A robot's elbow joins the lower arm to the forearm and houses the wrist's drive. Datum: elbow axis along y; x forward, z up, in mm.

- Reducer on y 150: pilot 236, twelve M12 on 260. Its motor on y 64: pilot 110, M8 on 145.
- Forearm axis along x at y 0, z 205. Forearm on x 305: pilot 80, M12 on a 122 square, 8 dowel.
- Motor plate on x 166, 236 wide, located by two 6 pins 100 apart. Its three pinions drive 98 gears at x 170 to 214, in grease; two 65 bearings at x 222 to 236, then a 60 seal.
- A 30 cable bundle crosses along y at x 250, z 140; its gland sits on y 150: M6 on a 66 square.
- User's equipment on top: two M8 at x 262, y ±56, z 312.
- Elbow stop: two 16 dowels on y 150, 158.5 from the axis at 22° and 48°, 30 kN.
- Connector panel at x 200, y -118, z 250.

Joint torque: 3,900 Nm. Weight here costs payload. Oil mist; 120 yearly.

Weight decides the material: A356, sand-cast hollow. One casting also fixes the forearm's axis to the elbow's, which a bolted pair would have to be set for.

Two bodies make it up. A drum takes reducer and motor from opposite sides; above it, a gear case holds the wrist gears between motor plate and forearm. The case lies in the plane y 0, but the reducer's face is 150 mm to the side, so side loads on the forearm twist the link between them. A cheek joins the two, and a hollow haunch in front ties the case down to it; being closed, it resists twist with little metal.

The cable crosses in a cored passage of 50 mm, apart from the grease.

Threads in aluminium are long: 28 mm for the reducer's M12, which share 3,900 / (12 x 0.13) = 2.5 kN each. The stop's dowels stand 30 mm deep, with holes placed within 0.02 mm. Seats are milled from four sides, the rest painted.

The model, in FreeCAD:

```python
"""Elbow housing."""

import math
import FreeCAD as App
import Part
from FreeCAD import Vector

X, Y, Z = Vector(1, 0, 0), Vector(0, 1, 0), Vector(0, 0, 1)
ORIGIN, DRILL_POINT = Vector(0, 0, 0), 140


class Holes:
    def __init__(self, points, way, d, depth, kind, tip=DRILL_POINT):
        self.points, self.way = points, way
        self.d, self.depth = d, depth
        self.kind, self.tip = kind, tip


def polar(radius, angle):
    return radius * math.cos(math.radians(angle)), radius * math.sin(math.radians(angle))


def spots(centre, way, offsets):
    """Points on the face square to way; an offset counts along the two other axes in the order x, y, z."""
    u, v = [axis for axis in (X, Y, Z) if abs(axis.dot(way)) < 0.5]
    return [Vector(centre) + u * a + v * b for a, b in offsets]


def circle(d, count, start=0.0):
    return [polar(d / 2, start + 360 * k / count) for k in range(count)]


def corners(a, b):
    return [(a, b), (-a, b), (-a, -b), (a, -b)]


def holes(centre, way, offsets, *sizes, **words):
    return Holes(spots(centre, way, offsets), way, *sizes, **words)


def seat(centre, way, d, depth):
    return Holes([Vector(centre)], way, d, depth, "seat" if depth else "face")


def zero_hole(centre, way, radius):
    """One of the two reamed holes beside a joint: a two-pin gauge enters both only with the axis at zero"""
    return Holes([Vector(centre) + way * radius], way, 4, 5, "ream", tip=118)


def sunk(seats, d, depth, kind="tap"):
    """Holes in the floors of seats."""
    return Holes([p - seats.way * seats.depth for p in seats.points], seats.way, d, depth, kind)


ELBOW_UP = 205
DRAFT = 1.5
STOCK = 3
LEAD_IN = 0.8
TIGHT = 0.01
PITCH = {3: 0.5, 4: 0.7, 5: 0.8, 6: 1.0, 8: 1.25, 10: 1.5, 12: 1.75, 16: 2.0, 20: 2.5}
TAP_DRILL = {3: 2.5, 4: 3.3, 5: 4.2, 6: 5.0, 8: 6.8, 10: 8.5, 12: 10.2, 16: 14.0, 20: 17.5}
MEDIUM_SERVO = dict(pilot=110, circle=145, seal=120)
GROOVE_WIDTH, GROOVE_DEPTH = 3, 1.5  # O-rings in faces are squeezed 25%
J3_REDUCER = dict(pilot=236)  # RV-160E size
J3_CASE = circle(260, 12, 15)
B6810 = dict(outside=65)
GLAND_BOLTS = corners(33, 33)
J3_FACE = 150
J3_ZERO_WAY = App.Rotation(Y, -150).multVec(X)
ELBOW_PARTING = 110
J3_MOTOR_FACE = 64
CASE_REAR = 166
CASE_FRONT = 305
ELBOW_DRUM = [(0, J3_MOTOR_FACE - STOCK), (96, J3_MOTOR_FACE - STOCK), (134, 86, 20), (174, 104, 4), (176, ELBOW_PARTING), (174, J3_FACE + STOCK), (0, J3_FACE + STOCK)]
ELBOW_J3_ROOM = [(0, 20), (51, 20), (51, 88), (100, 88, 8), (115, 110), (115, 200), (0, 200)]  # grease room of the J3 reducer
ELBOW_CHEEK = [(0, 0, 168), (160, -98, 60), (222, -45, 30), (232, 100, 30), (168, 112, 60)]
ELBOW_BOSS = [(280, 228, 14), (192, 228, 14), (192, 98, 14), (280, 98, 14)]
ELBOW_HAUNCH = {107: [(246, 125, 12), (184, 125, 12), (120, -80, 12), (228, -55, 12)], 10: [(241, 125, 12), (200, 125, 12), (200, 88, 12), (237, 96, 12)]}
HAUNCH_ROOM = {y: [(232, 120, 10), (rear, 120, 10), (heel, low, 10), (toe, low, 10)] for y, rear, heel, toe, low in ((118, 198, 158, 212, -36), (102, 198, 158, 212, -36), (52, 204, 190, 220, 52))}
ELBOW_LUGS = [[(*polar(radius, angle + turn), 8) for radius, turn in ((186, -half), (186, half), (160, half), (160, -half))] for angle, half in ((176, 5), (222, 13))]
CASE_OUTLINE = [(104, 93, 14), (-104, 93, 14), (-104, 0, 14), (-38, -111, 14), (38, -111, 14), (104, 0, 14)]  # about the forearm's axis
SNOUT_OUTLINE = [(66, 66, 14), (-66, 66, 14), (-70, 0, 14), (-66, -84, 14), (66, -84, 14), (70, 0, 14)]
WRIST_MOTORS = [(56, 42), (-56, 42), (0, -70)]  # J4, J5, J6
CASE_ROOM = [(56, 42, 36), (-56, 42, 36), (0, -70, 32)]  # gear room of the wrist motors
PINION_RELIEF = [(0, 200), (18, 200), (12, 268, 8), (0, 268)]  # cored on the motor's axis, 4 clear of the pinion's cap
CASE_BOLTS = [(0, 95)] + [(side * u, v) for side in (-1, 1) for u, v in ((106, 95), (106, 20), (68, -62), (48, -96))]
ELBOW_POCKETS = [((198, 272), (48, 132), (176, 228)), ((198, 262), (-86, -48), (182, 228))]
CASE_PINS = [(50, 95), (-50, 95)]
CASE_PIN = dict(d=6, depth=10)  # a dowel and a diamond pin, which takes up 0.06 either way in their distance
CASE_AXIS, PASSAGE, PASSAGE_BORE = Vector(CASE_REAR, 0, ELBOW_UP), Vector(250, J3_FACE, 140), 50
FOREARM_BOLTS = corners(61, 61)
FOREARM_PILOT = 80
FOREARM_PIN, SHAFT_WAY = [(0, 58)], 33  # a dowel clocks the forearm; the cored way stays 5 clear of the J4 shaft
STOP_RING = (145, 172)
J3_STOP = dict(span=(5, 65), radius=sum(STOP_RING) / 2)
BLOCK_BOLT_PLACES, BLOCK_PINS = ([polar(J3_STOP["radius"], sum(J3_STOP["span"]) / 2 + side * angle) for side in (-1, 1)] for angle in (4.5, 13))  # two dowels take the blow
STOP_ARC_BOLTS = BLOCK_BOLT_PLACES, [polar(J3_STOP["radius"], 118)]
ELBOW_BLOCK_PINS = holes(Y * J3_FACE, Y, BLOCK_PINS, 16, 30, "ream")
ELBOW_ZERO = zero_hole(Y * 138, J3_ZERO_WAY, 175)
ELBOW_J3_TAPS = holes(Y * J3_FACE, Y, J3_CASE, 12, 28, "tap")
ELBOW_ARC_TAPS = [holes(Y * J3_FACE, Y, STOP_ARC_BOLTS[0], 12, 30, "tap"), holes(Y * J3_FACE, Y, STOP_ARC_BOLTS[1], 6, 13, "tap")]
ELBOW_GLAND_TAPS = holes(PASSAGE, Y, GLAND_BOLTS, 6, 13, "tap")
ELBOW_MOTOR_TAPS = holes(Y * J3_MOTOR_FACE, -Y, circle(MEDIUM_SERVO["circle"], 4, 45), 8, 18, "tap")
ELBOW_CASE_HOLES = [holes(CASE_AXIS, -X, CASE_BOLTS, 8, 18, "tap"), holes(CASE_AXIS, -X, CASE_PINS, CASE_PIN["d"], CASE_PIN["depth"], "ream")]
ELBOW_FOREARM_TAPS = holes((CASE_FRONT, 0, ELBOW_UP), X, FOREARM_BOLTS, 12, 24, "tap")
ELBOW_FOREARM_PIN = holes((CASE_FRONT, 0, ELBOW_UP), X, FOREARM_PIN, 8, 13, "ream")
ELBOW_PANEL_TAPS = holes((200, -118, 250), -Y, [(0, -25), (0, 25)], 8, 16, "tap")
ELBOW_PADS = holes((262, 0, ELBOW_UP + 107), Z, [(0, -56), (0, 56)], 8, 14, "tap")  # for the user's equipment
ELBOW_GREASE = [holes((196, 0, ELBOW_UP + 107), Z, [(0, -26), (0, 26)], 10, 30, "tap through"), holes(Y * J3_MOTOR_FACE, -Y, [(0, -85)], 10, 25, "tap through")]
ELBOW_SEATS = [seat(Y * J3_FACE, Y, J3_REDUCER["pilot"], 33), seat(Y * J3_MOTOR_FACE, -Y, 204, 0), seat(Y * J3_MOTOR_FACE, -Y, MEDIUM_SERVO["pilot"], 6),
               seat((219, 0, ELBOW_UP), -X, B6810["outside"] - 2 * TIGHT, 17), seat((CASE_FRONT, 0, ELBOW_UP), X, FOREARM_PILOT, 8)]
OUTER_SEAL = (50, 60, 7)
SEAL_GAP = 1
ELBOW_SEAL_SEAT = sunk(ELBOW_SEATS[3], OUTER_SEAL[1], OUTER_SEAL[2] + SEAL_GAP, "seat")


def outline(points):
    """A face through corners (u, v), rounded where a corner is (u, v, radius)."""
    spots_xz = [Vector(p[0], 0, p[1]) for p in points]
    count = len(points)
    edges, starts, ends = [], [], []
    for k, p in enumerate(points):
        here = spots_xz[k]
        if len(p) == 2:
            starts.append(here)
            ends.append(here)
            continue
        back = (spots_xz[k - 1] - here).normalize()
        ahead = (spots_xz[(k + 1) % count] - here).normalize()
        half = back.getAngle(ahead) / 2
        middle = here + (back + ahead).normalize() * (p[2] / math.sin(half) - p[2])
        starts.append(here + back * (p[2] / math.tan(half)))
        ends.append(here + ahead * (p[2] / math.tan(half)))
        edges.append((k, middle))
    arcs = dict(edges)
    edges = []
    for k in range(count):
        if k in arcs:
            edges.append(Part.Arc(starts[k], arcs[k], ends[k]).toShape())
        edges.append(Part.LineSegment(ends[k], starts[(k + 1) % count]).toShape())
    return Part.Face(Part.Wire(edges))


def band(circles, place, inset=0.0):
    """The wire of a band drawn round circles (u, v, radius)."""
    ring = [(Vector(u, v, 0), r - inset) for u, v, r in circles]
    pairs = list(zip(ring, ring[1:] + ring[:1]))
    normals = [math.degrees(math.atan2((b - a).y, (b - a).x) - math.acos((r - s) / (b - a).Length)) for (a, r), (b, s) in pairs]
    edges = []
    for k, ((a, r), (b, s)) in enumerate(pairs):
        start = normals[k - 1]
        edges.append(Part.makeCircle(r, a, Z, start, start + (normals[k] - start) % 360))
        edges.append(Part.makeLine(a + Vector(*polar(r, normals[k]), 0), b + Vector(*polar(s, normals[k]), 0)))
    wire = Part.Wire(edges)
    wire.Placement = place
    return wire


def side_view(y):
    """The sketch plane at that y, with u along x and v along z."""
    return App.Placement(Vector(0, y, 0), App.Rotation(X, 90))


def across(x):
    """The sketch plane at that x about the forearm's axis, with u along y and v along z."""
    return App.Placement(Vector(x, 0, ELBOW_UP), App.Rotation(Vector(1, 1, 1), 120))


def spin(profile, centre=ORIGIN, way=Z):
    """Revolves a profile (radius, height) about the line through centre along way."""
    solid = outline(profile).revolve(ORIGIN, Z, 360)
    solid.Placement = App.Placement(Vector(centre), App.Rotation(Z, way))
    return solid


def block(xs, ys, zs, radius):
    """A box between limits, with all edges rounded."""
    box = Part.makeBox(xs[1] - xs[0], ys[1] - ys[0], zs[1] - zs[0], Vector(xs[0], ys[0], zs[0]))
    return box.makeFillet(radius, box.Edges)


def pad(circles, place, way, height, edge=0.0, inset=0.0):
    """A cast pad: the band drawn along way with draft, its far edge rounded."""
    near = band(circles, place, inset)
    far = band(circles, place, inset + height * math.tan(math.radians(DRAFT)))
    far.translate(way * height)
    drawn = Part.makeLoft([near, far], True, True)
    if edge:
        level = place.Base.dot(way) + height
        drawn = drawn.makeFillet(edge, [e for e in drawn.Edges if abs(e.CenterOfMass.dot(way) - level) < 1e-3])
    return drawn


def hole_profile(h):
    """Half the section of a hole; a blind one ends in its drill's point."""
    r, above = h.d / 2, 2 * STOCK + 2
    point = lambda d, depth: [(d / 2, -depth), (0, -depth - d / 2 / math.tan(math.radians(h.tip / 2)))]
    if h.kind == "face":
        return [(0, above), (r, above), (r, 0), (0, 0)]
    if h.kind == "seat":
        return [(0, 0), (r + LEAD_IN, 0), (r, -LEAD_IN), (r, -h.depth), (0, -h.depth)]
    mouth = [(0, 0), (r, 0)]
    if h.kind == "tap":
        return mouth + [(r, -h.depth), (TAP_DRILL[h.d] / 2, -h.depth)] + point(TAP_DRILL[h.d], h.depth + 2 * PITCH[h.d])
    return mouth + (point(h.d, h.depth + 0.6) if h.kind == "ream" else [(r, -h.depth), (0, -h.depth)])


def drill(part, *patterns):
    return part.cut([spin(hole_profile(h), p, h.way) for h in patterns for p in h.points])


def motor_grooves(part, m, *seats):
    """The groove of an O-ring in the face round each seat of a motor."""
    near, far = (m["seal"] - GROOVE_WIDTH) / 2, (m["seal"] + GROOVE_WIDTH) / 2
    profile = [(near, -GROOVE_DEPTH), (far, -GROOVE_DEPTH), (far, 0), (near, 0)]
    return part.cut([spin(profile, p, h.way) for h in seats for p in h.points])


def joined(pieces):
    solid = pieces[0]
    for piece in pieces[1:]:
        solid = solid.fuse(piece)
    return solid.removeSplitter()


def elbow_casting():
    """Drum of the J3 reducer, joined by a cheek to the gear case of the wrist motors."""
    parting = side_view(ELBOW_PARTING)
    outside = [Part.makeLoft([band(CASE_OUTLINE, across(CASE_REAR - STOCK)), band(CASE_OUTLINE, across(236)), band(SNOUT_OUTLINE, across(CASE_FRONT + STOCK))], True, True)]
    outside.append(pad(ELBOW_BOSS, side_view(40), Y, J3_FACE + STOCK - 40))
    outside += [pad(ELBOW_CHEEK, parting, Y, 34, 10), pad(ELBOW_CHEEK, parting, -Y, 5, 3)]
    outside.append(spin(ELBOW_DRUM, way=Y))
    outside.append(Part.makeLoft([band(section, side_view(y)) for y, section in ELBOW_HAUNCH.items()], True, True))
    outside += [pad(lug, parting, Y, 37, 3) for lug in ELBOW_LUGS]
    outside += [pad([(*c, 8) for c in corners(9, 16)], App.Placement(p - Z * 26, App.Rotation()), Z, 26, 3) for p in ELBOW_PADS.points]

    room = [pad(CASE_ROOM, across(120), X, 99, 4, -2)]
    room.append(spin([(0, 120), (56, 120), (54, 219, 3), (27, 219), (27, 247), (SHAFT_WAY, 249), (SHAFT_WAY, 350), (0, 350)], Z * ELBOW_UP, X))
    for u, v in WRIST_MOTORS[:2]:
        room.append(spin(PINION_RELIEF, (0, u, ELBOW_UP + v), X))
    room.append(spin([(0, -150), (30, -150), (30, -100), (PASSAGE_BORE / 2, -72, 30), (PASSAGE_BORE / 2, 200), (0, 200)], (PASSAGE.x, 0, PASSAGE.z), Y))
    room += [block(*pocket, 10) for pocket in ELBOW_POCKETS]
    room.append(Part.makeLoft([band(section, side_view(y)) for y, section in HAUNCH_ROOM.items()], True, True))
    room.append(spin(ELBOW_J3_ROOM, way=Y))
    return joined(outside), joined(room)


outside, room = elbow_casting()
elbow = outside.cut(room)
elbow = elbow.common(Part.makeBox(CASE_FRONT + 400, J3_FACE + 400, 800, Vector(-400, -400, -400)))
elbow = elbow.cut(Part.Face(band(CASE_OUTLINE, across(CASE_REAR), -1)).extrude(-X * (2 * STOCK)))
elbow = drill(elbow, *ELBOW_SEATS, ELBOW_J3_TAPS, *ELBOW_ARC_TAPS, ELBOW_GLAND_TAPS, ELBOW_MOTOR_TAPS, *ELBOW_CASE_HOLES, ELBOW_FOREARM_TAPS, ELBOW_PANEL_TAPS, *ELBOW_GREASE)
elbow = drill(elbow, ELBOW_BLOCK_PINS, ELBOW_FOREARM_PIN, ELBOW_ZERO, ELBOW_PADS, ELBOW_SEAL_SEAT)
elbow = motor_grooves(elbow, MEDIUM_SERVO, ELBOW_SEATS[2])

result = elbow.removeSplitter()
Part.show(result)
```
